Fix a flat return spring to the handle of a hand tool. The spring is 0.6 mm thick and 4.5 mm wide and lies on a flat of the handle. From this flat, our datum, it is 6.6 mm straight through to the handle's back, which is rounded: only a strip about 2 mm wide along its middle is flat. Both holes will be made to suit the fastener.

When the tool is squeezed, the spring rocks over the front edge of the flat, 3.5 mm from the fastener, with a moment of 160 N mm, some 500,000 times. It mustn't work loose.

A soft sleeve is pushed over the whole area afterwards, so keep within 0.6 mm above the spring and let nothing stand out at the back. The handle is hardened stainless steel that tends to crack beside a weld. Damp and sweat get in. Quantity: 60,000 a year.

Welding is out, and a screw could work loose, so this is a solid rivet. Cold-headed 304 wire suits the quantity and the damp.

The rocking spring pulls on it with 160 / 3.5 = 46 N. On a 1.6 mm shank that is 23 MPa, so strength doesn't set the size. The small hole leaves 1.45 mm of spring on each side.

The head on the spring is flat, 2.8 mm wide and only 0.4 mm high, so the sleeve can pass over it. At the back the tail is peened into a 90 degree countersink, also 2.8 mm wide, and ends level with the middle of the handle's back. Left flat, its rim stands out by about 0.15 mm at both sides, where the back curves away. So once peened, the tail is ground down to the handle's curve before the sleeve goes on, and it is drawn so. At the sides this leaves 0.5 mm of the countersink's 0.6 mm depth to hold it.

The shank is drawn as set: upsetting it fills both holes over the full 7.2 mm, so the spring has no play to work in.

The model, in FreeCAD:

```python
"""Leaf rivet."""

import FreeCAD as App
import Part
from FreeCAD import Vector

LEAF_T = 0.6
SEAT_W = 6.6
RIVET_D, RIVET_HEAD, RIVET_HEAD_H = 1.6, 2.8, 0.4  # as set, it fills its holes; both heads are equally wide
BACK_FLAT, BACK_R = 2, 3.4  # the handle's back: its flat strip's width, and the curve beside it

r, head = RIVET_D / 2, RIVET_HEAD / 2
crown = BACK_R - (BACK_R**2 - BACK_FLAT**2 / 4) ** 0.5  # the full curve would reach so far beyond the flat strip

# Once peened, the tail is ground to the handle's curve; the other end of this shape is clear of the rivet
axis_z = BACK_R - SEAT_W - crown
start = Vector(-SEAT_W, -BACK_R, axis_z)
end = Vector(-SEAT_W, BACK_R, axis_z)
back = Part.Arc(start, Vector(-SEAT_W, 0, axis_z - BACK_R), end).toShape()
sides = Part.makePolygon([end, Vector(-SEAT_W, BACK_R, SEAT_W), Vector(-SEAT_W, -BACK_R, SEAT_W), start])
handle = Part.Face(Part.Wire([back] + sides.Edges)).extrude(Vector(2 * SEAT_W, 0, 0))

tail_h = head - r
tail = Part.makeCone(head, r, tail_h, Vector(0, 0, -SEAT_W))
shank = Part.makeCylinder(r, SEAT_W - tail_h + LEAF_T, Vector(0, 0, tail_h - SEAT_W))
leaf_head = Part.makeCylinder(head, RIVET_HEAD_H, Vector(0, 0, LEAF_T))

result = shank.multiFuse([tail, leaf_head]).common(handle)
Part.show(result)
```
